The top of an air-operated glue valve must be closed by a piece that also holds the closing spring and a micrometer for setting the stroke. Datum: top face of the air cylinder below, on the valve's axis, mm.
- The cylinder is 25 square with a 16 bore.
- Spring: 14.5 outside diameter, upper end at z 3. It presses with up to 60 N and must stay central.
- Micrometer: M8 × 0.75 thread, 7 long; its 13 mm collar rests at z 10.
- Four M3 × 70 tie screws on a 19 square hold the whole valve together. Their threaded holes begin at z −58 and take 6 at most; at least 4 must be engaged.
- Screw heads, 5.5 in diameter and 3 high, must not stand above the top.
- Air at 0.7 MPa lifts with about 130 N in all.
- 300 valves a year, one each.

The tie screws fix the form. With their heads on a top at z 10, a 70 mm screw would reach only 2 mm into its thread. So each corner is stepped down by 3 mm: the heads bear at z 7, the screws engage 70 − 7 − 58 = 5 mm, and the heads finish level with the top.

The steps are milled, like the rest, from 25 mm square 6061-T6 bar, and the cap is anodised. They come in 7 mm from each side, which clears the heads by about 1.2 mm and leaves a cross-shaped land for the micrometer's collar.

Underneath, a recess 15.5 mm in diameter and 3 mm deep seats the spring and keeps it central. Above it 7 mm of metal remains, exactly the length of the micrometer's thread.

The lift of 130 N puts about 33 N on each tie screw, so strength decides nothing here.

The model, in FreeCAD:

```python
"""Valve cap."""

import FreeCAD as App
import Part
from FreeCAD import Vector

CLEARANCE = {3: 3.4, 4: 4.5, 5: 5.5, 6: 6.6}
VALVE = 25
VALVE_R = 1
TIES = 19
CAP_H = 10
CAP_STEP = 3
CAP_RELIEF = 7
CLOSING_D = 14.5
SPRING_POCKET = 3


def four(width, height, centre=(0, 0)):
    return [(centre[0] + a * width / 2, centre[1] + b * height / 2) for a in (-1, 1) for b in (-1, 1)]


def rounded(width, height, radius, span, centre=(0, 0)):
    """A block with rounded upright edges, over a span of Z."""
    start, length = min(span), abs(span[1] - span[0])
    corner = Vector(centre[0] - width / 2, centre[1] - height / 2, start)
    block = Part.makeBox(width, height, length, corner)
    upright = [e for e in block.Edges if e.BoundBox.ZLength > length / 2]
    return block.makeFillet(radius, upright)


cap = rounded(VALVE, VALVE, VALVE_R, (0, CAP_H))

cuts = [
    rounded(2 * CAP_RELIEF, 2 * CAP_RELIEF, 3.5, (CAP_H - CAP_STEP, CAP_H), p)
    for p in four(VALVE, VALVE)
]
cuts += [
    Part.makeCylinder(CLEARANCE[3] / 2, CAP_H - CAP_STEP, Vector(x, y, 0))
    for x, y in four(TIES, TIES)
]
cuts.append(Part.makeCylinder(8 / 2, CAP_H))  # M8 x 0.75
cuts.append(Part.makeCylinder((CLOSING_D + 1) / 2, SPRING_POCKET))

for tool in cuts:
    cap = cap.cut(tool)

result = cap.removeSplitter()
Part.show(result)
```
